- Holds a drone's folded front arm beside the body while it is carried and driven over rough tracks. The arm weighs about 5 kg.
- Sits on a box beam 32 wide and 46 high. Two vertical 4.5 mm holes pass the beam on its centre line, 14 mm apart.
- Datum: middle of the beam's top, halfway between those holes.
- The arm is a smooth carbon tube of 50 mm. Folded, its axis passes 153 mm outboard and 98 mm below the datum, falling toward the rear at 14.5°.
- It arrives moving inward and about 10° upward.
- One person pushes it in and pulls it out by hand. It must not scratch or rattle.
- Sun, rain, −10 to 50 °C.
- Needed: 300 a year, the same part left and right.

The fork has to reach 153 mm out from the beam's middle, stay light and be kind to a carbon tube. Glass-filled nylon gives the reach at little weight, and injection moulding makes it and the ribs in one piece. But its glass can scratch the tube, so only rubber should touch the tube.

It is 26 mm thick: a 3 mm web with a rim round it (3 mm, but 5 mm along the mouth's sides and 4 mm against the beam), the same on both sides of the parting, with 0.6° draft. That symmetry also lets one part serve left and right.

The mouth is 62 mm wide and leans 12° down, close to the way the arm arrives. The slanting tube needs about 58 mm of it: 51.6 mm for its section plus 6.7 mm of fall across the thickness. Two round seats take 14 mm rubber cords that leave a gap of 46 mm, so the tube snaps past them. The seats wrap less than half of each cord, so the cords are glued in.

The cords press the tube against the mouth's back. The tube slants by 1.7 mm across the thickness there, so on bare nylon it would bear on one sharp edge and be scratched. The back therefore lies 2 mm deeper than the tube alone needs, and a 2 mm rubber strip, 26 mm wide and 22 mm long, is glued to its flat.

Lips 3.5 mm thick lie over and under the beam, with 0.3 mm of play. The two screws pass both lips, and their holes are drilled after moulding.

The part in FreeCAD (millimetres):

```python
"""Front arm fork."""

import math
import FreeCAD as App
import Part
from FreeCAD import Vector

BEAM_W = 32
BEAM_H = 46
BEAM_Y = 182
BEAM_Z = 572
BEAM_TOP = BEAM_Z + BEAM_H
MOTOR_X, MOTOR_Y, ARM_Z, ARM_L = 849, 834, 604, 718
ARM_YAW, ARM_FOLD, PIN_LEAN = 52, 126, 18
TUBE_D = 50
PIN_Y = 41
FORK_X, FORK_T, FORK_LEAN, FORK_MOUTH, FORK_FOOT, FORK_WALL, MOULD_DRAFT = 130, 26, 12, 31, 3.5, 3, 0.6
DETENT_D, DETENT_OUT, DETENT_GAP, FORK_PLAY = 14, 13, 46, 0.3  # rubber cords that the folded tube snaps past
FORK_LINING = 2  # a rubber strip, glued to the mouth's back, keeps the tube off its edges
X = Vector(1, 0, 0)
Z = Vector(0, 0, 1)
CLEAR = {4: 4.5}


def sin(a):
    return math.sin(math.radians(a))


def cos(a):
    return math.cos(math.radians(a))


def tan(a):
    return math.tan(math.radians(a))


def folded_tube():
    """Where the right arm's tube passes its fork when folded, and which way it runs."""
    out = Vector(cos(ARM_YAW), -sin(ARM_YAW), 0)
    # The pin leans, so that the front arms fold down
    fold = Vector(-sin(ARM_YAW), -cos(ARM_YAW), 0) * cos(PIN_LEAN) - Z * sin(PIN_LEAN)
    hinge = Vector(MOTOR_X, -MOTOR_Y, ARM_Z) - out * ARM_L
    start = hinge + out * (PIN_Y * sin(ARM_FOLD)) + fold * (PIN_Y * (1 - cos(ARM_FOLD)))
    way = out * cos(ARM_FOLD) + fold * sin(ARM_FOLD)
    return start + way * ((FORK_X - start.x) / way.x), way


def directions(points):
    """For each corner, the ways of the sides that come to it and leave it."""
    corners = [Vector(p[0], p[1], 0) for p in points]
    sides = [(b - a).normalize() for a, b in zip(corners, corners[1:] + corners[:1])]
    return [(c, sides[k - 1], sides[k]) for k, c in enumerate(corners)]


def outline(points, x):
    """A polygon across x whose corners (y, z, radius) are rounded."""
    def place(v):
        return Vector(x, v.x, v.y)

    corners = []
    for p, (c, a, b) in zip(points, directions(points)):
        if len(p) > 2:
            half = math.acos(a.dot(b)) / 2
            setback = p[2] * math.tan(half)
            middle = c + (b - a).normalize() * (p[2] / math.cos(half) - p[2])
            corners.append([place(c - a * setback), place(middle), place(c + b * setback)])
        else:
            corners.append([place(c)])
    edges = []
    for k, corner in enumerate(corners):
        edges.append(Part.LineSegment(corners[k - 1][-1], corner[0]).toShape())
        if len(corner) > 1:
            edges.append(Part.Arc(*corner).toShape())
    return Part.Wire(edges)


def inset(points, by):
    """The outline with each corner moved inward."""
    corners = directions(points)
    turn = math.copysign(1, sum(corners[k - 1][0].cross(corners[k][0]).z for k in range(len(corners))))
    moved = []
    for p, (c, a, b) in zip(points, corners):
        at = c + Z.cross(a + b) * (turn * by / (1 + a.dot(b)))
        moved.append((at.x, at.y, *[max(r - by * math.copysign(1, turn * a.cross(b).z), 1) for r in p[2:]]))
    return moved


def drafted_prism(points, start, stop):
    """Narrows from start to stop, so that it leaves its mould."""
    narrow = inset(points, abs(stop - start) * tan(MOULD_DRAFT))
    return Part.makeLoft([outline(points, start), outline(narrow, stop)], True, True)


def pair(half):
    return (-half, half)


def fork_jaw(out, up):
    """y and z of a place in the fork's mouth, from the folded tube's axis."""
    centre, lean = folded_tube()[0], -FORK_LEAN
    return centre.y + BEAM_Y - out * cos(lean) + up * sin(lean), centre.z - BEAM_TOP + out * sin(lean) + up * cos(lean)


def detents():
    return [Vector(0, *fork_jaw(DETENT_OUT, up)) for up in pair((DETENT_GAP + DETENT_D) / 2)]


def fork_moulding():
    """Holds a folded arm: a rim round a web, and a lip over and under the beam. Its origin is on the beam's top, x along the beam; it reaches out to -y."""
    way = folded_tube()[1]
    slant = abs((way.y * cos(FORK_LEAN) + way.z * sin(FORK_LEAN)) / way.x)
    wall = -BEAM_W / 2
    back = TUBE_D / 2 * math.hypot(1, slant) + (slant - tan(MOULD_DRAFT)) * FORK_T / 2 + FORK_LINING
    rim, under = FORK_MOUTH + 11, -BEAM_H - FORK_PLAY

    def jaw(out, up, *radius):
        return (*fork_jaw(out, up), *radius)

    def jaws(gap, r):
        return [jaw(24, rim, r), jaw(24, gap, r), jaw(-back, gap, 20), jaw(-back, -gap, 20), jaw(24, -gap, r), jaw(24, -rim, r)]

    above = [(wall - 1, FORK_FOOT, 4), jaw(0, rim, 30)]
    below = [jaw(-back - 12, -rim, 25), (wall - 1, under - FORK_FOOT, 3)]
    web = inset([above[0][:2], *above[1:], *jaws(FORK_MOUTH + 2, 2), *below], FORK_WALL)
    cords = detents()

    pocket = drafted_prism(web, FORK_T / 2, FORK_WALL / 2)
    for cord in cords:
        pocket = pocket.cut(Part.makeCone(DETENT_D / 2 + FORK_WALL + 0.15, DETENT_D / 2 + FORK_WALL, FORK_T / 2, cord, X))

    half = drafted_prism([(9, 0), (9, FORK_FOOT), *above, *jaws(FORK_MOUTH, 3), *below, (9, under - FORK_FOOT), (9, under), (wall, under), (wall, 0)], 0, FORK_T / 2)
    half = half.cut(pocket)
    for cord in cords:
        half = half.cut(Part.makeCone(DETENT_D / 2 + 0.02, DETENT_D / 2 + 0.15, FORK_T / 2, cord, X))
    return half.fuse(half.mirror(Vector(0, 0, 0), X)).removeSplitter()


result = fork_moulding()
for x in pair(7):
    result = result.cut(Part.makeCylinder(CLEAR[4] / 2, BEAM_H + FORK_PLAY + 2 * FORK_FOOT, Vector(x, 0, FORK_FOOT), -Z))

Part.show(result)
```
